One end of a lock's cable stays in the plastic body for good, and this part keeps it there.

- The cable is a galvanised 1.5 mm steel rope in a 3.6 mm jacket, stripped where the jacket ends.
- The rope passes through a 3.4 mm hole in a glass-filled nylon rib, and the jacket ends level with the rib's inner face. The part bears on that face.
- Behind the rib is a round pocket, 5.04 mm across and 3.65 mm long.
- A pull of 300 N along the rope must neither draw it out nor crush the rib, which should see no more than 40 MPa.
- Water can creep in along the cable.
- 200,000 are needed a year.

A plain ring squeezed on the rope is enough, with no thread or screw. It is cut from copper tube, which is soft enough to flow into the strands, and zinc-plated to suit the galvanised wire.

Swaging leaves it 4.8 mm across and 3.4 mm long, which fits the pocket with a little play. Around the 3.4 mm hole it bears on 9 mm², so 300 N puts 33 MPa on the rib.

The bore closes to 1.3 mm on the 1.5 mm rope. Over 3.4 mm of length the grip area is π × 1.3 × 3.4 = 14 mm², and 300 N asks about 22 MPa of shear there. That grip depends on the swage, so it is to be confirmed by a pull test. The rope is cut flush with the ring's far end.

CAD program (FreeCAD, mm):

```python
"""Anchor."""

import FreeCAD as App
import Part
from FreeCAD import Vector

ROPE_SQUEEZED = 1.3
ANCHOR_D = 4.8
ANCHOR_L = 3.4

base = Vector(0, 0, -ANCHOR_L / 2)
anchor = Part.makeCylinder(ANCHOR_D / 2, ANCHOR_L, base).cut(
    Part.makeCylinder(ROPE_SQUEEZED / 2, ANCHOR_L, base)
)

result = anchor
Part.show(result)
```
